- Purpose: locks a drone's folding arm open, by hand and without play, and frees it again.
- Datum: the fold pin's station on the arm's axis, x outward.
- The two hinge halves together form a cone. It is 33.2 mm across at x = 33, where the fixed half ends, and widens by 4° a side toward the pin; the cone begins at x = 16.
- The moving half has an M33 x 2 male thread from x = 36.5 to 49.5. Beyond that it is 30 mm round, with a rivet's head at x = 69.5 that is 6.7 mm across and stands 1.3 mm proud.
- To fold, the sleeve must move outward past x = 33. A hose clip stands at x = 88.
- Load: the rotor lifts 50 N at x = 410.
- Wet or gloved hands, dust and spray chemicals.
- Quantity: 80,000 a year.

The joint sees about 20 N m and must not rattle, so the sleeve works as a wedge. Its inner taper matches the 4° cone from x = 19 to 33, and the thread draws it tight, pressing the two halves together.

It is 40 mm long. Backed off by 15 mm, its edge stands at x = 34, just clear of the fixed half, and its far end at x = 74 is well short of the clip. Its bore beyond the thread, at least 33.4 mm across, then passes over the rivet's head with about 0.4 mm to spare. The thread is 11.5 mm long, nearly six turns.

The outside is 40 mm across at the inner end, which leaves 2.4 mm of wall where the cone is widest. It narrows slightly outward. Twelve rounded ribs give a wet glove hold.

Glass-filled nylon is stiff enough for the wedge and does not corrode against the aluminium thread. The piece is cored from both ends and tapped afterwards, which avoids an unscrewing core in the mould.

The model, in OpenSCAD:

```openscad
// Lock sleeve. Its long taper wedges the hinge's fixed and moving halves together, which takes the play out of the hinge.
// z = 0 is the sleeve's inner end, at x = 19 when locked; z runs outward, along x.

$fn = 192;
eps = 0.01;

CORE_DRAFT = tan(0.6);
TONGUE_END = 33;
TAPER_END_D = 33.2;
TAPER = tan(4);
LOCK_D = 33;
LOCK_PITCH = 2;
SLEEVE_D = 40;
SLEEVE_START = 19;
SLEEVE_LENGTH = 40;
SLEEVE_THREAD = [17.5, 29];  // from the sleeve's inner end

// Revolves a profile of [radius, height] that is closed to the axis.
module boss(profile) {
    rotate_extrude()
        polygon(concat(
            [[0, profile[0][1]]],
            profile,
            [[0, profile[len(profile) - 1][1]]]
        ));
}

function straight(d, start, end) = [[d / 2, start], [d / 2, end]];

// A profile that is d across at its start and widens toward its end.
function flared(d, start, end, slope = CORE_DRAFT) =
    [[d / 2, start], [d / 2 + abs(end - start) * slope, end]];

function taper_radius(x) = TAPER_END_D / 2 + (TONGUE_END - x) * TAPER;

tapped = true;

start = SLEEVE_THREAD[0];
end = SLEEVE_THREAD[1];
core = flared(LOCK_D - LOCK_PITCH - 0.3, end, start);
thread = tapped ? straight(LOCK_D, start, end) : [core[1], core[0]];

difference() {
    union() {
        boss([
            [SLEEVE_D / 2, 0],
            [SLEEVE_D / 2 - 1.2, SLEEVE_LENGTH - 2],
            [SLEEVE_D / 2 - 1.8, SLEEVE_LENGTH]
        ]);
        // grip ribs
        for (angle = [15:30:345])
            rotate([0, 0, angle])
                translate([SLEEVE_D / 2 - 1.5, 0, 0])
                    boss([[2, 0], [1.2, SLEEVE_LENGTH - 12], [0.3, SLEEVE_LENGTH - 10]], $fn = 96);
    }
    boss(concat(
        [for (x = [SLEEVE_START - eps, TONGUE_END]) [taper_radius(x), x - SLEEVE_START]],
        [[LOCK_D / 2 + 0.05, start]],
        thread,
        flared(LOCK_D + 0.4, end, SLEEVE_LENGTH + eps)
    ));
}
```
